Design the hand-turned lock for the folding arm of a spraying drone. It slides along the arm and screws over the joint. Datum: the hinge station; x runs outward along the arm.

- The arm is a 40 mm carbon tube. Two half shells round it, one on the frame and one on the arm, form an M48 x 2 male thread that runs from x = 15 to 46 mm. They then taper to 43 mm at x = 52.
- A collar on the frame's half ends at x = 11.5 mm. From there to the thread both halves are plain, 48 mm across.
- Tight, it must press both halves onto the tube. Lift bends this joint with up to 119 N·m.
- It must not shake loose, and muddy or gloved hands must turn it.
- Folded, the sleeves of two arms lie one above the other, axes 56 mm apart.
- It gets rain, grit and crop chemicals.
- 6,000 a year.

Screwing the sleeve home should also do the clamping. Behind its thread I give it an inner cone that matches the shells' taper, so the last part of a turn squeezes both halves onto the tube.

PA6-GF30 runs on an aluminium thread without seizing and keeps the sleeve light. Moulding makes the ribbed outside. The inside is moulded with stock and then bored and threaded on a lathe, because cone and thread must be true to each other.

- The thread runs from x = 17 to 39 mm, 11 turns. The shells' thread starts at x = 15; if the sleeve's started there too, its first turn would meet their plain 48 mm just as the cone touches, and no travel would be left to squeeze them. So the 48.4 mm mouth runs on to x = 17, one turn further.
- The sleeve starts at x = 12, 0.5 mm clear of the collar, so the collar does not stop it before the cone seats.
- Thirty ribs give grip. Over them it measures about 55 mm, which just passes the other sleeve.
- The nose is bored 40.3 mm to slide on the tube. A groove 43.3 mm across holds a 2 mm O-ring, squeezed to 1.65 mm, whose drag resists loosening.

The 119 N·m still has to be proved by test.

The model, in build123d:

```python
"""Lock sleeve. Z here is the brief's x: outward along the arm, from the hinge station."""

from build123d import *

LOCK_D = 48
CRADLE_THREAD_END = 46
CRADLE_END = 52
CRADLE_TIP_D = 43
SLEEVE_THREAD_START = 17  # one turn past the start of the shells' thread, which leaves travel to squeeze them
SLEEVE_START, SLEEVE_END, SLEEVE_D, SLEEVE_NOSE_D, SLEEVE_BORE, SLEEVE_RIBS = 12, 65, 53.4, 46, 40.3, 30
SLEEVE_THREAD_END = 39
SLEEVE_RELIEF_D = 48.4
SLEEVE_RING_X = 58.5
SLEEVE_GROOVE = (43.3, 2.65)


def turned(profile, plane=Plane.XY):
    """The (radius, height) profile revolved about the plane's normal."""
    face = Face(Wire.make_polygon([(r, 0, z) for r, z in profile]))
    return Solid.revolve(face, 360, Axis.Z).moved(plane.location)


def sleeve_skin():
    with BuildPart() as skin:
        add(turned([(0, SLEEVE_START), (SLEEVE_D / 2, SLEEVE_START), (SLEEVE_D / 2 - 0.6, SLEEVE_END - 9), (SLEEVE_NOSE_D / 2 + 1, SLEEVE_END - 1),
                    (SLEEVE_NOSE_D / 2, SLEEVE_END), (0, SLEEVE_END)]))
        with BuildSketch(Plane.XY.offset(SLEEVE_START)):  # grip ribs
            with PolarLocations(SLEEVE_D / 2 - 0.6, SLEEVE_RIBS):
                Rectangle(2.6, 2.8)
        extrude(amount=35, taper=0.6)
    return skin.part


SLEEVE_MOUTH = [(SLEEVE_RELIEF_D / 2, SLEEVE_START), (SLEEVE_RELIEF_D / 2, SLEEVE_THREAD_START)]
SLEEVE_INSIDE = [(LOCK_D / 2, SLEEVE_THREAD_START), (LOCK_D / 2, SLEEVE_THREAD_END), (SLEEVE_RELIEF_D / 2, SLEEVE_THREAD_END), (SLEEVE_RELIEF_D / 2, CRADLE_THREAD_END - 0.48),
                 (SLEEVE_BORE / 2, CRADLE_END + (CRADLE_TIP_D - SLEEVE_BORE) * (CRADLE_END - CRADLE_THREAD_END) / (LOCK_D - CRADLE_TIP_D)), (SLEEVE_BORE / 2, SLEEVE_END)]

with BuildPart() as sleeve:
    add(sleeve_skin())
    add(turned([(0, SLEEVE_START), *SLEEVE_MOUTH, *SLEEVE_INSIDE, (0, SLEEVE_END)]), mode=Mode.SUBTRACT)
    with Locations((0, 0, SLEEVE_RING_X)):
        Cylinder(SLEEVE_GROOVE[0] / 2, SLEEVE_GROOVE[1], mode=Mode.SUBTRACT)

result = sleeve.part
```
